In a solenoid pilot valve, a magnetic plunger must lift exactly 0.4 mm from a nozzle to a fixed core. This part guides the plunger and sets the core's place. Datum: the pilot body's end face.

- Nozzle tip: 4.8 mm below the datum. Plunger: 6.92 across, 14.2 long.
- Core: a 6.97 mm plug with an 8 mm shoulder, 6.2 mm behind its front face; to be joined airtight.
- Pilot body: an 8.15 mm opening, with an O-ring of 8 mm inside diameter in a recess 10 across and 1.6 deep. The manual override's pin slides in under the part, its top 2.48 mm below the datum.
- A wave washer presses the part onto the datum, in a housing recess 16.4 across and 1.5 deep.
- Coil bore: 8.2 mm.
- 0.7 MPa inside; damp air possible.
- 3,000 a year.

The lift is a chain of lengths: -4.8 + 14.2 + 0.4 puts the core's face at 9.8 mm, and 6.2 more puts its shoulder at 16. So the tube ends 16 mm above the datum, held within 0.02.

It must not carry the magnetic field past the plunger, which rules out ordinary steel. 304 stainless is practically non-magnetic, resists damp and welds to the core. The tube is 8 outside and 7 inside. The 0.5 mm wall keeps the coil close, and at 0.7 MPa its hoop stress is only 4.9 MPa. The plunger has 0.08 of play.

A flange 15 across and 0.8 thick lies on the datum and leaves 0.7 for the washer. Below it a 2.1 mm spigot centres the tube and carries the O-ring. It reaches 0.5 past the recess into the opening, and ends 0.38 above the override's pin. Tube, flange and reamed bore are cut in one chucking, so the bore is square to the flange.

CAD program (CadQuery, mm):

```python
"""Guide tube."""

import cadquery as cq

GUIDE_D, GUIDE_BORE, GUIDE_SPIGOT, GUIDE_L, GUIDE_FLANGE = 8, 7, 2.1, 16, (15, 0.8)  # the plunger's tube

flange = cq.Workplane("XY").circle(GUIDE_FLANGE[0] / 2).extrude(GUIDE_FLANGE[1])

tube = (
    cq.Workplane("XY", origin=(0, 0, -GUIDE_SPIGOT))
    .circle(GUIDE_D / 2)
    .extrude(GUIDE_SPIGOT + GUIDE_L)
    .union(flange)
    .faces(">Z")
    .workplane(origin=(0, 0, GUIDE_L))
    .hole(GUIDE_BORE)
)

result = tube
```
